Context: a patient lift runs on a profile rail up the side of a mast made of hollow section with a 3 mm wall. The rail needs a straight, firm bed.

1. Rail: 23 mm wide, 1,340 long, centred on the mast's face, its base 10 mm off that face.
2. Twenty-two M6 screws at 60 mm pitch, the first 40 mm from the lower end. They reach 7 mm below the rail's base.
3. Two carriages, 174 mm apart and each 84 long, press sideways on the rail with 6.7 kN, the upper one forward. Their undersides pass 5.5 mm above the rail's base.
4. The mast is welded, so it is not straight to rail tolerance.

80 are needed a year.

Three millimetres of mast wall is too thin for the M6 threads and too uneven for the rail. A 30 x 12 mm flat bar of S235 is sawn to the rail's length and welded on. Only then is it milled, so the welding distortion is cut away.

Milling takes 2 mm off and leaves the 10 mm that the rail's height asks for, with 7 mm of thread in use. It cuts a groove 23.5 mm wide between two shoulders 2 mm high, the front one 3 mm wide and the rear one 3.5 mm. The rail is pushed against the front one for alignment, and the upper carriage's 6.7 kN presses on it: 6,700 / (2 x 84) = 40 MPa. Both shoulders stay 3.5 mm below the carriages. The lower carriage presses rearward, and there the screws alone would let the rail slip: an M6 screw of grade 8.8 clamps with about 9 kN, and at 60 mm pitch a carriage has two under it at most, so at a friction of 0.15 they hold no more than 2 x 9 x 0.15 = 2.7 kN of the 6.7 kN. So the rear shoulder takes this push, at the same 40 MPa. The groove is 0.5 mm wider than the rail, so the rail can be pressed home; then the gap behind it is filled along its whole length with steel shim, fitted and glued in.

CAD program (CadQuery, mm):

```python
"""Rail seat. Seat, reference edge and holes are machined on the welded mast, square to its foot.

The mast's face lies at x = 480 and the rail's lower end at z = 230; z points up and the front is toward -y.
"""

import cadquery as cq

MAST_X, MAST_Y, MAST_TOP = 480, 750, 1570
LIFT_RAIL_X, LIFT_RAIL_W, LIFT_RAIL_Z = MAST_X - 10, 23, (230, MAST_TOP)
RAIL_SEAT_Y, RAIL_SEAT_T = (MAST_Y - 14.5, MAST_Y + 15.5), 12
RAIL_SHIM = 0.5  # fitted behind the rail once it is pressed against the front shoulder
RAIL_SCREW_D = 6
RAIL_SCREWS = [(MAST_Y, z) for z in range(LIFT_RAIL_Z[0] + 40, LIFT_RAIL_Z[1], 60)]

seat_x = MAST_X - RAIL_SEAT_T
groove_y = (MAST_Y - LIFT_RAIL_W / 2, MAST_Y + LIFT_RAIL_W / 2 + RAIL_SHIM)

# Seat with a shoulder on either side of the rail
seat = (
    cq.Workplane("XY", origin=(0, 0, LIFT_RAIL_Z[0]))
    .polyline([
        (MAST_X, RAIL_SEAT_Y[0]),
        (MAST_X, RAIL_SEAT_Y[1]),
        (seat_x, RAIL_SEAT_Y[1]),
        (seat_x, groove_y[1]),
        (LIFT_RAIL_X, groove_y[1]),
        (LIFT_RAIL_X, groove_y[0]),
        (seat_x, groove_y[0]),
        (seat_x, RAIL_SEAT_Y[0]),
    ])
    .close()
    .extrude(LIFT_RAIL_Z[1] - LIFT_RAIL_Z[0])
)

# Tapped holes for the rail's screws, right through the seat
screw_holes = (
    cq.Workplane("YZ", origin=(seat_x - 1, 0, 0))
    .pushPoints(RAIL_SCREWS)
    .circle(RAIL_SCREW_D / 2)
    .extrude(RAIL_SEAT_T + 2)
)

result = seat.cut(screw_holes)
```
